One connection carries the signal from a sensor's pin up to a circuit board. The board can shift slightly when someone leans on the gauge or it warms up. A pull on the pin would change a gap that we read to 0.00014 mm, so the connection has to give.

Zero is the floor of a hole in the pin's end, 0.6 mm across and 2 deep. Straight above it on the same axis:
- a screen from 7.6 to 8.6 mm, with a 6 mm hole
- the board from 11.6 to 13.2 mm, with a plated hole of 0.7 mm

Both ends are soldered. Below the screen, stay within 6 mm of the axis. The current is negligible; temperature is 0 to 80 °C. Annual quantity, 6,000.

A straight wire would pass every movement of the board on to the pin, so this one has a sideways loop that bends instead. How much force still reaches the pin is to be tested.

It is soft copper wire 0.5 mm thick, bent to shape and tinned for soldering. That size enters the pin's 0.6 mm hole and the board's 0.7 mm hole with room for solder.

The foot runs straight up past the pin's end. At 3.75 mm the wire turns out by 2.5 mm, rises 2.1 mm and returns to the axis. All four bends have a 0.75 mm radius on the centreline. The loop's top is about 1.5 mm below the screen, so it can flex without touching.

From there a straight tail passes through the middle of the screen's hole, 2.75 mm clear all round. It ends at 14.3 mm, 1.1 above the board, enough for a solder fillet.

CAD program (build123d, mm):

```python
"""Lead. The loop keeps the board's movement off the sensor's pin."""

from build123d import *

LEAD_D = 0.5
LEAD_BEND = 0.75
LEAD_FOOT, LEAD_RUN, LEAD_BACK, LEAD_TAIL = 3, 1, 0.6, 7.7  # straight lengths

out, low = LEAD_RUN + 2 * LEAD_BEND, LEAD_FOOT + LEAD_BEND
high = low + LEAD_BACK + 2 * LEAD_BEND
with BuildPart() as lead:
    with BuildLine(Plane.XZ):
        FilletPolyline((0, 0), (0, low), (out, low), (out, high), (0, high), (0, high + LEAD_BEND + LEAD_TAIL), radius=LEAD_BEND)
    with BuildSketch():
        Circle(LEAD_D / 2)
    sweep()

result = lead.part
```
